- The driving wheel of a small floor toy. It carries a soft tyre that gives most of the pull.
- Distances run outward from the end face of the axle's bearing.
- Axle: 3 mm steel, knurled near its end, projecting 11 mm. The wheel must turn with it.
- Tyre: 34 mm outside, 6.5 mm wide, 28 mm bore when relaxed. Inside it has a groove 1.6 mm wide and 0.7 mm deep at mid-width. It is stretched on by hand, and its middle must sit at 8 mm.
- Opening in the toy's belly: 37 mm long, from −1 to 15 mm.
- 35 N when a child leans on the toy; up to 80 N mm of drive torque.
- Dry indoor floors. 100,000 a year.

The tyre has to stay on under torque and side load without glue. Its seat is 29 mm across, so the 28 mm bore is stretched by 3.6 % and grips. A ring 0.7 mm high lies in the tyre's groove and stops it from walking off sideways.

The wheel is ABS. It is a 10 mm wide rim, 1.3 to 1.4 mm thick under the tyre, a 1.5 mm web on the outer side and a 6.6 mm hub. Hub and hollow open toward the toy, so one core forms both and the outside shows a closed face. The mould parts at the ring, the widest place, and the seat falls away slightly to both sides.

The bore is 2.97 mm, a press fit, and the axle's knurl bites in to carry the torque. It is blind: the wheel is pushed on until the axle's end meets the bottom. That leaves 0.2 mm between hub and bearing without a gauge.

CAD program (build123d, mm):

```python
"""Tyre wheel. z runs outward from the hub's end, which lies 0.2 mm outside the bearing's end face.

WHEEL_X, HUB_X and AXLE_HALF are measured from the toy's middle.
"""

from build123d import *

SHAFT_D = 3
WHEEL_GRIP = 0.03
WHEEL_X = 24
WHEEL_W = 10
HUB_D = 6.6
HUB_X = 21.2
AXLE_HALF = 32
TYRE_SEAT_D = 29
RING_H = 0.7
RING_W = 1.6


def rear_wheel(tread):
    """A hub whose blind bore stops on the axle's end, a web on the outer side and a rim with this outline (radius, z)."""
    inner, outer = WHEEL_X - HUB_X, WHEEL_X + WHEEL_W - HUB_X
    bore, inside, end = (SHAFT_D - WHEEL_GRIP) / 2, min(r for r, _ in tread) - 1.2, AXLE_HALF - HUB_X
    with BuildPart() as wheel:
        with BuildSketch(Plane.XZ):
            Polygon((0, end), (bore, end), (bore, 0.3), (bore + 0.3, 0), (HUB_D / 2 - 0.2, 0), (HUB_D / 2, outer - 1.5), (inside - 0.2, outer - 1.5), (inside, inner), *tread, (0, outer), align=None)
        revolve(axis=Axis.Z)
    return wheel.part


r, middle = TYRE_SEAT_D / 2, WHEEL_X - HUB_X + WHEEL_W / 2
half = [(r + RING_H, RING_W / 2 - 0.3), (r, RING_W / 2), (r - 0.06, WHEEL_W / 2)]

result = rear_wheel([(x, middle - z) for x, z in half[::-1]] + [(x, middle + z) for x, z in half])
```
